In an electric gripper this part turns a pinion's motion into one jaw's travel, and two work opposite each other, so 10,000 are needed a year. With the pinion's axis as zero and the jaw 18.5 mm short of closed, the pinion has 18 teeth of module 0.5 (20°, 6 mm wide); a rail carriage 17 mm wide runs above, centred 13.2 mm to the side and 3 mm back, with four M2 threads 13 mm apart along the travel and 12 across, and a finger is screwed on below with two M3 screws, 9.5 and 15.5 mm forward on the carriage's centre line. The jaw pushes 25 N, moves 18.5 mm back to close and 14 mm forward to open, where this part's front end meets a stop 46 mm out, and the gripper's wall stands 23 mm to the side.

The teeth must run exactly parallel to the rail, or the mesh tightens along the stroke. So a lip 1.6 mm high along the back edge lies against the carriage's side, and the teeth are milled with a form cutter, with that same lip as the reference. The screws only clamp.

The bar is 51 mm long, from 19 mm behind the pinion to 32 mm in front. That keeps teeth in mesh over the whole 32.5 mm of travel, and the front end reaches the stop at exactly 14 mm. It is 6 mm thick, as wide as the pinion, and its back lies 22.5 mm out, 0.5 mm clear of the wall.

C45 in bright flat bar needs only sawing and the lip milled before the teeth are cut. Tooth stress is small: 25 / (6 × 0.5 × 0.4) = 21 MPa with a form factor of 0.4, so hardening isn't needed. Four 2.4 mm holes take the carriage's screws, two M3 threads the finger. Blackening holds a film of oil.

CAD program (CadQuery, mm):

```python
"""Jaw rack."""

import math
import cadquery as cq

CLEARANCE = {2: 2.4, 2.5: 2.9, 3: 3.4, 4: 4.5, 6: 6.6, 8: 8.5}
RAIL_Y = 13.2
CARRIAGE_X = -3
CARRIAGE_HOLES = (13, 12)
CARRIAGE_W = 17
RACK_LIP = 1.6
RACK_X, RACK_T, RACK_BACK, TOOTH, PINION_TEETH, BACKLASH = (-19, 32), 6, 22.5, 0.5, 18, 0.05
PINION_R = TOOTH * PINION_TEETH / 2
FINGER_SCREWS = (9.5, 15.5)


def tan(angle):
    return math.tan(math.radians(angle))


def rack_gaps():
    step = math.pi * TOOTH
    return [(k + 0.5) * step for k in range(math.ceil(RACK_X[0] / step), math.floor(RACK_X[1] / step))]


tip, root = PINION_R - TOOTH, PINION_R + 1.25 * TOOTH
gap_mouth = (math.pi * TOOTH / 2 + 2 * TOOTH * tan(20) + BACKLASH) / 2
gap_floor = gap_mouth - (root - tip) * tan(20)

profile = [(RACK_X[0], tip)]
for x in rack_gaps():
    profile += [(x - gap_mouth, tip), (x - gap_floor, root), (x + gap_floor, root), (x + gap_mouth, tip)]
profile += [(RACK_X[1], tip), (RACK_X[1], RACK_BACK), (RACK_X[0], RACK_BACK)]

rack = (
    cq.Workplane("XY")
    .polyline(profile)
    .close()
    .extrude(-RACK_T)
    .faces(">Z")
    .workplane(origin=(CARRIAGE_X, RAIL_Y, 0))
    .rarray(*CARRIAGE_HOLES, 2, 2)
    .hole(CLEARANCE[2])
    # Threads at their major diameter
    .faces(">Z")
    .workplane(origin=(0, RAIL_Y, 0))
    .pushPoints([(x, 0) for x in FINGER_SCREWS])
    .hole(3)
)

lip_y = RAIL_Y + CARRIAGE_W / 2
lip = cq.Workplane("XY", origin=(RACK_X[0], lip_y, 0)).box(
    RACK_X[1] - RACK_X[0], RACK_BACK - lip_y, RACK_LIP, centered=False
)

result = rack.union(lip)
```
